A swinging hook holds an aircraft's belly hatch shut by a peg on the hatch's left side. Design the piece that carries the peg.

Distances are from the pod's middle plane, outwards. The hatch is a painted ABS shell whose curved surface lies about 55 mm out at the peg. The hook swings between 59 and 61.5 mm. The peg is a stainless rivet, 3 mm in diameter with a 6 mm shank; its head's underside sits at 61.9 mm, outside the hook. A raised rim runs along the shell 12 mm above the peg and must stay clear.

The hatch pulls on the peg with up to 15 N, across its axis. Formed shells vary, so the peg's place on the hatch has to be set at assembly. Outdoor use, 150 a year.

Since the peg's place varies from shell to shell, the catch has no locating features. It is a plain pad, bonded on with the hook shut, which sets it.

Sintered PA12 gives a back that follows the shell's double curve with 0.2 mm for glue. The pad is 14 × 14 mm with 3 mm corners, and its top edge stays 5 mm below the rim. Its flat face stands 58.6 mm out, 0.4 mm short of the hook.

The 3.1 mm hole runs right through, and the rivet is glued in over 2.7 mm. A pull of 15 N acts 3 mm from the middle of that length: 15 / (3 × 2.7) + 6 × 45 / (3 × 2.7²) = 14 MPa, which PA12 bears.

The model, in CadQuery:

```python
"""Latch catch. Bonded to the hatch with the hook shut, which sets it; the peg's head keeps it from slipping out sideways.

x runs aft from the propeller spinner's tip, z up from the pod's axis; y is 0 in the pod's middle plane, and outwards is -y.
"""

import math
import cadquery as cq

NOSE_X = 307
SEAM_X = 352
HUMP_X = 600
CONE_X = 878
POD_ROWS = [(NOSE_X, 39, -39, 39, 2, 2), (313, 44, -49, 43, 2.1, 2), (328, 52, -63, 49, 2.5, 2.1), (SEAM_X, 55, -72, 51, 2.9, 2.3), (420, 56, -72, 51, 3, 2.3), (HUMP_X, 56, -68, 51, 3, 2.3), (635, 56, -67, 60, 3, 2.6), (765, 55, -63, 62, 3, 2.7), (795, 49, -54, 57, 2.7, 2.6), (832, 36, -38, 40, 2.3, 2.3), (CONE_X, 18, -18, 18, 2, 2)]
POD_SECTIONS = 40
BELLY_DRAFT = 2
BELLY_BOND = 0.2  # glue line of the fittings on the formed shells
PEG_AT = (595, -21)
HOOK_Y = (-61.5, -59)
PEG_D = 3
CATCH_Y = HOOK_Y[1] + 0.4


def eased(rows, count, lead=3):
    """Rows at even steps, on curves that pass through the given ones and never overshoot them."""
    steps = [math.hypot(b[0] - a[0], max(abs(v - u) for u, v in zip(a[1:lead], b[1:lead]))) for a, b in zip(rows, rows[1:])]
    rates = [[(v - u) / h for u, v in zip(a, b)] for a, b, h in zip(rows, rows[1:], steps)]
    slopes = [rates[0], *([2 * p * q / (p + q) if p * q > 0 else 0 for p, q in zip(a, b)] for a, b in zip(rates, rates[1:])), rates[-1]]
    out = []
    for i in range(count):
        s, k = i * sum(steps) / (count - 1), 0
        while k < len(steps) - 1 and s > steps[k]:
            s, k = s - steps[k], k + 1
        t, h = s / steps[k], steps[k]
        out.append([(1 + 2 * t) * (1 - t) ** 2 * a + t * (1 - t) ** 2 * h * p + t * t * (3 - 2 * t) * b + t * t * (t - 1) * h * q for a, b, p, q in zip(rows[k], rows[k + 1], slopes[k], slopes[k + 1])])
    return out


def arch(x, half, high, power, draft=0):
    """Half a section across x, from the right side over to the left: power 2 is an ellipse, 3 is full."""
    turns, lean = [k * math.pi / 200 for k in range(201)], math.tan(math.radians(draft))
    levels = [high * (math.sin(t) ** (2 / power) if 0 < k < 200 else 0) for k, t in enumerate(turns)]
    fine = [cq.Vector(x, (half - lean * abs(z)) * math.copysign(abs(math.cos(t)) ** (2 / power), math.cos(t)), z) for t, z in zip(turns, levels)]
    run = [0]
    for a, b in zip(fine, fine[1:]):
        run.append(run[-1] + (b - a).Length)
    points = [fine[0]]
    for k in range(1, 12):
        s = run[-1] * k / 12
        i = sum(r <= s for r in run) - 1
        points.append(fine[i] + (fine[i + 1] - fine[i]) * ((s - run[i]) / (run[i + 1] - run[i])))
    points.append(fine[-1])
    tangents = [cq.Vector(0, -lean, way * math.copysign(1, high)) * (run[-1] / 12) for way in (1, -1)]
    return cq.Edge.makeSpline(points, tangents=tangents, parameters=list(range(13)), scale=False)


def stations(rows, count, wall=0):
    """Even rows of a body along x, each moved in by wall, square to the surface."""
    rows, out = eased(rows, count, 4), []
    for k, r in enumerate(rows):
        a, b = rows[max(k - 1, 0)], rows[min(k + 1, count - 1)]
        inward = [wall * math.hypot(1, (b[i] - a[i]) / (b[0] - a[0])) for i in (1, 2, 3)]
        past = 0.3 * wall * ((k == count - 1) - (k == 0))
        out.append((r[0] + past, r[1] - inward[0], r[2] + inward[1], r[3] - inward[2], r[4], r[5]))
    return out


def body(rows, count, wall=0, draft=0):
    return cq.Solid.makeLoft([cq.Wire.assembleEdges([arch(x, half, top, above), arch(x, half, bottom, below, draft)]) for x, half, bottom, top, below, above in stations(rows, count, wall)])


def pod_body(wall=0):
    return body(POD_ROWS, POD_SECTIONS, wall, BELLY_DRAFT)


catch = (
    cq.Workplane("XZ", origin=(PEG_AT[0], -50, PEG_AT[1]))
    .rect(14, 14)
    .extrude(-CATCH_Y - 50)
    .edges("|Y")
    .fillet(3)
    .faces("<Y")
    .workplane()
    .hole(PEG_D + 0.1)
    .cut(pod_body(-BELLY_BOND))
)

result = catch
```
